This is the core of a small humanoid's chest. Datum: middle of its underside; x left, y back, z up, in mm.

Three servos screw in (case 40.4 x 20, 26.7 deep behind the ears, ear holes 48 x 10, stall 1.08 N m). Shoulders: ears at x ±47, shafts outward at y -6, z 47, cases below the shafts. Neck: ears at z 69.5, shaft up at y -1.5, case behind it.

The pelvis roof is at z -1.5, with screws at x ±6.5, y -6 and 19. A lithium pack, 80 x 12 x 35, sits in front at z 25, away from servo heat. A board rests at y 9, screwed at (±40, 7.5) and (±37, 60) in x and z. Separate covers close front and back at y -22 and 25.

The shoulders take a switch, cut-out 13.7 x 8.5, at x -43, and a 10 mm charging plug at x 45, both near y 17. Arms turn beyond x ±59. Make 20 a year.

The piece must hold three servos square and keep their heat off the battery. I make it a tub in ABS that opens backward, filament-printed with its front wall on the bed. Walls are 1.6 mm.

The front wall is the bulkhead. Its back is at y -20.4 and the shoulder cases start at y -16, so 4.4 mm of air lies between. The pack is strapped to its front through slots.

At stall each servo pushes on its ear screws with 1.08 / 0.048 = 22.5 N an end. The screws cut into 2.4 mm pilots, 9 mm deep, in posts behind the ears.

The pelvis screws lie under the neck pocket, which is 41 x 20.6 mm, so a driver reaches them before the neck servo goes in. A pad 40 mm wide fills the 1.5 mm gap to the pelvis.

Four pillars serve the covers: two have through ways for the front cover's bolts, two have spigots and screw pilots for the back one. At 110 mm wide, the frame leaves 4 mm to each arm.

The part in CadQuery (millimetres):

```python
"""Chest frame. A tub that opens backward, with a servo pocket in each side and one in the collar. Its bulkhead and 4.4 of air lie between the battery and the shoulders' servos."""

import math
import cadquery as cq

CASE_L = 40.4
CASE_W = 20
CASE_DOWN = 26.7
SHAFT_IN = 10.1
EARS_L = 53.6
EAR_PITCH_L = 48
EAR_PITCH_W = 10
GROMMET_L = 1.5
GROMMET_W = 5
LEAD_W = 3.9
CASE_MID = SHAFT_IN - CASE_L / 2
EAR_HOLES = [(CASE_MID + i * EAR_PITCH_L / 2, j * EAR_PITCH_W / 2) for i in (1, -1) for j in (1, -1)]
GAP = 0.3
LEAD_IN = 0.4
PILOT = 2.4
PILOT_DEEP = 9
CLEAR = 3.3
HEAD_ROOM = 6.2
SMALL_PILOT = 1.9
SMALL_DEEP = 6
FLOOR_T = 2.4
POCKET_L, POCKET_W, EAR_ROOM = CASE_L + 2 * GAP, CASE_W + 2 * GAP, EARS_L + 2 * GAP
FLOOR_AT = POCKET_W / 2 + FLOOR_T
PLATE_IN = CASE_DOWN + GAP
SEAT_AT = 12
LINK_H = 34
ANKLE_Z = 28
SHIN_L = 50.5
THIGH_L = 47.5
CROSS = POCKET_W + FLOOR_T  # between the roll and pitch axes, at the ankle and at the hip
ANKLE_PITCH_Z = ANKLE_Z + CROSS
KNEE_Z = ANKLE_PITCH_Z + SHIN_L
HIP_PITCH_Z = KNEE_Z + THIGH_L
HIP_Z = HIP_PITCH_Z + CROSS
SHOULDER_X = 93
SHOULDER_Y = -6
SHOULDER_Z = 297
PELVIS_Z = HIP_Z + LINK_H + 4
PELVIS_H = 38.5
POST_H = 12
PELVIS_TOP = PELVIS_Z + PELVIS_H
TIE_W = 2.5
TIE_T = 1
WAIST_SCREWS = [(x, y) for x in (-6.5, 6.5) for y in (-6, 19)]
WAIST_GAP = 1.5
WAIST_W = 40
WAIST_GRIP = 2.5
CHEST_Z = PELVIS_TOP + WAIST_GAP
CHEST_W, CHEST_H, COLLAR_H, COLLAR_W, COLLAR_FOOT_W, COLLAR_R, COLLAR_STEP, CHEST_R = 110, 68.5, 78.5, 50, 70, 8, 3, 4
CHEST_SEAM = -22
CHEST_REAR = 25
CHEST_WALL = 1.6
BULKHEAD_T = 1.6
SHOULDER_EARS = SHOULDER_X - LINK_H - SEAT_AT
SIDE_SLOTS, SIDE_SLOT_Y, SIDE_SLOT = (22.5, 34.5), 13.5, (8, 3.5)
ARM_WAY, ARM_WAY_Z = (4.5, 3.2), 14.5  # the arms' leads enter at the rear seam, outside the sweep of the shoulder links
BOSS_D = 7
SPIGOT_D = 5.6
SPIGOT_H = 1.6
LOW_PILLAR = (48, 7)
TOP_PILLAR = (18, 69)
BOLT_HOLE = 3.6
FRONT_BOLTS = [LOW_PILLAR, (-TOP_PILLAR[0], TOP_PILLAR[1])]  # two bolts from behind hold the front cover to the frame
BACK_SCREWS = [(-x, z) for x, z in FRONT_BOLTS]  # the other two pillars take the back cover's screws and the front cover's dowels
DOWEL_L = 10
DOWEL_OUT = 4
DOWEL_HOLE = 3.2
BATTERY = (80, 12, 35)
BATTERY_Z = 25
STRAP_W = 20
STRAP_T = 1
XT30 = (10.2, 5.2)
XT30_L = 20
PACK_PLUG_X = -4
PACK_PLUG_Z = 55
PLUG_TIE_X = PACK_PLUG_X + XT30_L / 4
BATTERY_WAY, BATTERY_WAY_AT = (7, 13), (16.5, 54.5)
SWITCH_X, SWITCH_Y, SWITCH_CUT = -43, 17.5, (13.7, 8.5)  # on the right shoulder, pressed downward
NECK_Y, HEAD_Z = -1.5, CHEST_Z + COLLAR_H + 3
BOARD_Y = 9
BOARD_T = 1.6
BOARD_W = 88
BOARD_POSTS, POST_D = [(s * 16, 26) for s in (-1, 1)], 5.2
BOARD_SCREWS = [(s * x, z) for s in (-1, 1) for x, z in ((40, 7.5), (37, 60))]
HEADER_BAR = 2.5
MEGA_Z = 23
SOCKET_H = 8.5
JACK_AT = (45, 51.3)
JACK_WAY = 10.5
USB_SHELL = (7.5, 2.6)
ELBOW = (8, 11)
USB_RIB = 2
USB_PLAY = 0.1
USB_Y = BOARD_Y + 2 * BOARD_T + SOCKET_H + HEADER_BAR + USB_SHELL[1] / 2
DC_SOCKET_AXIS = 6.5  # the plug's axis above the board


def block(xs, ys, zs):
    """A box between two values of each coordinate."""
    size = [abs(v[1] - v[0]) for v in (xs, ys, zs)]
    return cq.Workplane("XY").box(*size).translate(tuple(sum(v) / 2 for v in (xs, ys, zs)))


def both(size, middle=0):
    return middle - size / 2, middle + size / 2


def across(y):
    """The plane of x and z at y; it extrudes toward -y."""
    return cq.Workplane("XZ", origin=(0, y, 0))


def bore(d, deep):
    """A hole with a lead-in, from z = 0 down."""
    profile = [(0, 0), (d / 2 + LEAD_IN, 0), (d / 2, -LEAD_IN), (d / 2, -deep), (0, -deep)]
    return cq.Workplane("XZ").polyline(profile).close().revolve(360, (0, 0, 0), (0, 1, 0))


def drill(body, places, way, d, deep):
    """Holes that open toward way."""
    for p in places:
        body = body.cut(bore(d, deep).val().moved(cq.Plane(origin=p, normal=way).location))
    return body


def servo_pocket():
    """Room for a servo that goes into a wall along its shaft, with a channel through the ear post for its lead."""
    pocket = (
        block(both(POCKET_L, CASE_MID), both(POCKET_W), (-PLATE_IN, 0))
        .union(block(both(EAR_ROOM, CASE_MID), both(POCKET_W), (0, SEAT_AT)))
        .union(block((0, SHAFT_IN + GROMMET_L + GAP), both(GROMMET_W + 2 * GAP), (-PLATE_IN, 0)))
        .union(block((0, CASE_MID + EAR_ROOM / 2), both(LEAD_W + 2 * GAP), (-PLATE_IN, 0)))
    )
    lead_in = (
        cq.Workplane("XY", origin=(CASE_MID, 0, -LEAD_IN))
        .rect(POCKET_L, POCKET_W)
        .workplane(offset=LEAD_IN)
        .rect(POCKET_L + 2 * LEAD_IN, POCKET_W)
        .loft(ruled=True)
    )
    pocket = pocket.union(lead_in)
    for x, y in EAR_HOLES:
        pocket = pocket.union(bore(PILOT, PILOT_DEEP).translate((x, y, 0)))
    return pocket


def chest_block(ys, inset=0, step=COLLAR_STEP):
    """The chest's outline, drawn in by inset, between two values of y. step: how much narrower the collar is on each side than the front cover's."""
    slope = math.atan2(COLLAR_H - CHEST_H, (COLLAR_FOOT_W - COLLAR_W) / 2)
    side, slide = CHEST_W / 2 - inset, step + inset * math.tan(slope / 2)
    foot, top = COLLAR_FOOT_W / 2 - slide, COLLAR_W / 2 - slide
    half = [(side, inset), (side, CHEST_H - inset), (foot, CHEST_H - inset), (top, COLLAR_H - inset)]

    def at(*xs):
        return lambda e: any(abs(abs(e.Center().x) - x) < 0.01 for x in xs)

    return (
        across(ys[1])
        .polyline(half + [(-x, z) for x, z in reversed(half)])
        .close()
        .extrude(ys[1] - ys[0])
        .edges("|Y")
        .filter(at(foot))
        .fillet(COLLAR_R + inset)
        .edges("|Y")
        .filter(at(side, top))
        .fillet(max(CHEST_R - inset, 1))
    )


def shoulder_plane(s):
    return cq.Plane(origin=(s * SHOULDER_EARS, SHOULDER_Y, SHOULDER_Z - CHEST_Z), xDir=(0, 0, 1), normal=(s, 0, 0))


NECK_PLANE = cq.Plane(origin=(0, NECK_Y, HEAD_Z - SEAT_AT - CHEST_Z), xDir=(0, -1, 0), normal=(0, 0, 1))


def bracket(x, y, zs):
    """A shelf inside the chest's side wall that reaches to x and faces backward at y; it slopes at 45 degrees underneath."""
    wall = math.copysign(CHEST_W / 2 - CHEST_WALL, x)
    return (
        cq.Workplane("XY", origin=(0, 0, zs[0]))
        .polyline([(wall, y), (x, y), (x, y - 1), (wall, y - 1 - abs(wall - x))])
        .close()
        .extrude(zs[1] - zs[0])
    )


inner, post_x, post_y = CHEST_SEAM + BULKHEAD_T, SHOULDER_EARS - PILOT_DEEP - 1, SHOULDER_Y + CASE_W / 2
servo_low, servo_top = both(POCKET_L, SHOULDER_Z - CHEST_Z + CASE_MID)
neck, neck_end = NECK_PLANE.origin.z, NECK_Y - CASE_MID + EAR_ROOM / 2

frame = (
    chest_block((CHEST_SEAM, inner), step=0)
    .union(chest_block((inner, CHEST_REAR)))
    .cut(chest_block((inner, CHEST_REAR), CHEST_WALL))
    .union(block(both(WAIST_W), (CHEST_SEAM, CHEST_REAR), (-WAIST_GAP, 0)))
)
wall = CHEST_W / 2 - CHEST_WALL
for s in (-1, 1):  # ear posts, and pillars for the covers
    for zs in ((LOW_PILLAR[1], servo_low), (servo_top, CHEST_H - CHEST_WALL)):
        frame = frame.union(block((s * post_x, s * wall), (inner, post_y), zs))
    frame = frame.union(
        block((s * (LOW_PILLAR[0] - BOSS_D / 2), s * wall), (inner, CHEST_REAR), (CHEST_WALL, LOW_PILLAR[1] + BOSS_D / 2))
    )
    frame = frame.union(
        block((s * FLOOR_AT, s * (TOP_PILLAR[0] + BOSS_D / 2)), (inner, CHEST_REAR), both(BOSS_D, TOP_PILLAR[1]))
    )

# posts for the board's screws, and two that back it under its plugs
frame = frame.union(across(BOARD_Y).pushPoints(BOARD_SCREWS + BOARD_POSTS).circle(POST_D / 2).extrude(BOARD_Y - inner))
for s in (-1, 1):  # two ribs take the push of a USB plug
    frame = frame.union(
        bracket(BOARD_W / 2 + 2 * GAP, USB_Y - ELBOW[0] / 2 - USB_PLAY, both(USB_RIB, MEGA_Z + s * (ELBOW[1] - USB_RIB) / 2))
    )
frame = frame.union(block(both(2 * FLOOR_AT), (inner, CHEST_REAR), (neck - POST_H + 2, COLLAR_H - CHEST_WALL)))  # neck cradle
frame = frame.union(block(both(2 * FLOOR_AT), (CHEST_REAR, neck_end), (neck - POST_H + 2, neck)))

pocket = servo_pocket().val()
for plane in (shoulder_plane(-1), shoulder_plane(1), NECK_PLANE):
    frame = frame.cut(pocket.moved(plane.location))
for x, z in FRONT_BOLTS:  # square ways, which print true over this length
    frame = frame.cut(block(both(BOLT_HOLE, x), (CHEST_SEAM, CHEST_REAR), both(BOLT_HOLE, z)))

# spigots for the back cover
frame = frame.union(across(CHEST_REAR + SPIGOT_H).pushPoints(BACK_SCREWS).circle(SPIGOT_D / 2).extrude(SPIGOT_H))
frame = drill(frame, [(x, CHEST_REAR + SPIGOT_H, z) for x, z in BACK_SCREWS], (0, 1, 0), PILOT, PILOT_DEEP)
frame = drill(frame, [(x, CHEST_SEAM, z) for x, z in BACK_SCREWS], (0, -1, 0), DOWEL_HOLE, DOWEL_L - DOWEL_OUT)
frame = drill(frame, [(x, BOARD_Y, z) for x, z in BOARD_SCREWS], (0, 1, 0), SMALL_PILOT, SMALL_DEEP)

# the battery's plug passes one window, and both air its bay
frame = frame.cut(
    across(inner)
    .pushPoints([(s * BATTERY_WAY_AT[0], BATTERY_WAY_AT[1]) for s in (-1, 1)])
    .rect(*BATTERY_WAY)
    .extrude(BULKHEAD_T)
    .edges("|Y")
    .fillet(1)
)
# slots for the battery's strap
frame = frame.cut(
    across(inner)
    .pushPoints([(0, z) for z in both(BATTERY[2] + STRAP_T, BATTERY_Z)])
    .rect(STRAP_W + 1, STRAP_T + 1)
    .extrude(BULKHEAD_T)
)
# and for the tie round its plug
frame = frame.cut(
    across(inner)
    .pushPoints([(PLUG_TIE_X, z) for z in both(XT30[1] + TIE_T, PACK_PLUG_Z)])
    .rect(TIE_W + 1, TIE_T + 1)
    .extrude(BULKHEAD_T)
)

frame = (
    frame.copyWorkplane(cq.Workplane("XY", origin=(0, 0, CHEST_WALL)))
    .pushPoints(WAIST_SCREWS)
    .cboreHole(CLEAR, HEAD_ROOM, CHEST_WALL + WAIST_GAP - WAIST_GRIP, CHEST_WALL + WAIST_GAP)
)
for z in SIDE_SLOTS:
    frame = frame.cut(block(both(CHEST_W), both(SIDE_SLOT[0], SIDE_SLOT_Y), both(SIDE_SLOT[1], z)))
frame = frame.cut(block(both(CHEST_W), (CHEST_REAR - ARM_WAY[0], CHEST_REAR), both(ARM_WAY[1], ARM_WAY_Z)))
# cut-out of a 15 x 10.5 rocker switch
frame = frame.cut(block(both(SWITCH_CUT[0], SWITCH_X), both(SWITCH_CUT[1], SWITCH_Y), (CHEST_H - CHEST_WALL, CHEST_H)))
# over the charging socket
frame = drill(frame, [(JACK_AT[0], BOARD_Y + BOARD_T + DC_SOCKET_AXIS, CHEST_H)], (0, 0, 1), JACK_WAY, CHEST_WALL)

result = frame
```
